Sound must get from the outside of a camera's head to a microphone without leaking into the head, where motors run.

All positions are from the upright axis (x = y = 0) and the table (z = 0), in mm, with the front at -x. The microphone sits at x = -9.9, z = 64.8, in a round plastic ear of 6 diameter whose outer face is at y = -18 and has a 3 mm hole. Outside it is a curved panel, 1 thick, about 1.8 from the ear. The panel's port is an oval of 4.2 x 3, centred on the same x and z, with its long axis falling toward the rear at 48°. Your part is fixed to the panel first and meets the ear when the panel is put on. The gap varies a little from camera to camera.

The port should look filled, not like an open hole. One per camera, 60,000 a year.

The gap varies and the joint has to be tight to sound, so the duct is moulded in rubber and made 0.25 mm too long. Putting on the panel squeezes it against the ear.

Its body is 5.4 in diameter. That stays on the 6 mm ear and leaves a sealing ring 1.2 wide round the 3 mm hole. The outer end follows the panel's curved back, where it is taped.

An oval nose of 4.4 x 3.2 presses into the port and ends 0.3 below the skin, so the port looks filled and fingers don't rub it. A smaller slanted oval is sunk into the nose, and from it a 1.3 mm hole leads to the microphone. The hole is set 0.5 off the middle along the oval.

The part in build123d (millimetres):

```python
"""Left boot."""

import math
from functools import cache
from build123d import *

HEAD_FOOT = 30.4
HEAD_ROWS = ((HEAD_FOOT, 26.85, 0), (35, 26.15, 6), (40, 25.5, 26), (45, 25.05, 50), (50, 24.65, 60), (55, 24.25, 64), (60, 23.8, 66), (65, 23.1, 67), (70, 22.05, 67), (75, 20.45, 67), (80, 18.3, 67))
PANEL_T = 1
MIC_X, MIC_Z, MIC_OVAL, MIC_SLANT = -9.9, 64.8, (4.2, 3), -48
MIC_Y = 15.9
BOOT_D = 5.4
BOOT_SQUEEZE = 0.25
CHEEK_Y = 16.5
CHEEK_T = 1.5
UP = (Align.CENTER, Align.CENTER, Align.MIN)


def slope(degrees):
    return math.tan(math.radians(degrees))


def polar(radius, degrees):
    return radius * math.cos(math.radians(degrees)), radius * math.sin(math.radians(degrees))


def flank(y):
    """The plane at y, drawn in (x, z); its normal is -y."""
    return Plane.XZ.offset(-y)


def pins(plane, spots, d, length, draft=0.0, mode=Mode.ADD):
    """Round bosses or holes of diameter d on the plane, narrowing by the draft over their length; a negative length runs against the normal."""
    with Locations(*(plane * Location(spot) * Rot(180 * (length < 0), 0, 0) for spot in spots)):
        if draft:
            Cone(d / 2, d / 2 - abs(length) * slope(draft), abs(length), align=UP, mode=mode)
        else:
            Cylinder(d / 2, abs(length), align=UP, mode=mode)


def holes(plane, spots, d, length, draft=0.0):
    pins(plane, spots, d, length, draft, Mode.SUBTRACT)


def head_section(z, radius, flare):
    """A circle at the back; ahead of the flare angle the flanks run on almost straight."""
    points = []
    for angle in range(-180, 180, 10):
        swing = math.radians(max(flare - max(abs(angle), 10), 0))
        x, y = polar(radius * (1 + 0.55 * swing**2), angle)
        points.append((-x, y, z))
    return Wire([Edge.make_spline(points, periodic=True, parameters=list(range(len(points) + 1)))])


@cache
def flanks(depth=0.0):
    """The head before its face is cut, or the body that lies a depth under its skin."""
    return Solid.make_loft([head_section(z, radius - depth, flare) for z, radius, flare in HEAD_ROWS])


def mic_oval(less=0.0):
    with BuildSketch(flank(-CHEEK_Y - CHEEK_T)) as oval:
        with Locations((MIC_X, MIC_Z)):
            SlotOverall(MIC_OVAL[0] - less, MIC_OVAL[1] - less, rotation=MIC_SLANT)
    return oval.sketch


@cache
def make_left_boot():
    """A rubber duct that seals on the microphone's ear, with an oval nose that fills the panel's port."""
    with BuildPart() as nose:
        extrude(mic_oval(-0.2), amount=10)
        add(flanks(0.3), mode=Mode.INTERSECT)
    with BuildPart() as ramp:
        extrude(mic_oval(1.5), amount=10)
        add(flanks(0.9), mode=Mode.SUBTRACT)
    with BuildPart() as boot:
        pins(flank(BOOT_SQUEEZE - CHEEK_Y - CHEEK_T), [(MIC_X, MIC_Z)], BOOT_D, 10)
        add(flanks(PANEL_T + 0.03), mode=Mode.INTERSECT)
        add(nose.part)
        add(ramp.part, mode=Mode.SUBTRACT)
        dx, dz = polar(-0.5, MIC_SLANT)
        holes(flank(-MIC_Y), [(MIC_X + dx, MIC_Z + dz)], 1.3, 10)
    return boot.part


result = make_left_boot()
```
